At the top of a robot's supporting column, a cross beam with the turning head and both arms must be bolted down and set for height.

Datum: the column's axis.

- Column: aluminium 6061 tube, 80 outside, 76 inside.
- Beam above: 6 thick, with four 5.5 mm holes, 46 to either side and 32 ahead and behind. It rests on shims, from none to 6 mm, at these four places.
- A bearing housing hangs from the beam down into the column. Its flange, against the beam, is 74 across and 7 thick.
- A motor 28 across hangs from the beam on an axis 60 behind.
- 100 N in any direction, 320 above the joint.
- The screws, M5 x 16, are reached from above only.
- 150 a year.

Nobody can hold a nut under here, so the cap itself takes the threads. 6 mm of aluminium gives an M5 screw more than its own diameter of thread, if the screw reaches through it. One 16 long does so on up to 4 mm of shims; on 6 mm only 4 mm of it would be left for the cap, so above 4 mm of shims the screws must be 20 long. The load asks little of it: 32 N m puts about 300 N on the worst screw.

The outline follows from the neighbours. Lengthwise it is 112, which leaves 10 mm outside the screws' axes. From front to back it is held to 88, because the motor's case begins 46 behind the axis; that leaves 2 mm. The middle hole is 76, the same as the tube's bore, so the bearing housing's flange, which dips into it, has 1 mm all round.

The plate is laser-cut from 6061 and welded to the tube. The holes are tapped only after that, since welding would pull finished threads out of place.

The model, in CadQuery:

```python
"""Column cap."""

import cadquery as cq

SIDES = (1, -1)  # left, right
COLUMN_D = 80
COLUMN_WALL = 2
CAP = (112, 88)
CAP_T = 6
CAP_BOLT_GRID = (92, 64)


def corners(w, h):
    return [(x * w / 2, y * h / 2) for x in SIDES for y in SIDES]


COLUMN_BORE = COLUMN_D - 2 * COLUMN_WALL
CAP_BOLTS = corners(*CAP_BOLT_GRID)

cap = (
    cq.Workplane("XY")
    .rect(*CAP)
    .extrude(CAP_T)
    .edges("|Z")
    .fillet(8)
    .cut(cq.Workplane("XY").circle(COLUMN_BORE / 2).extrude(CAP_T))
    .cut(cq.Workplane("XY").pushPoints(CAP_BOLTS).circle(2.5).extrude(CAP_T))  # M5
)

result = cap
```
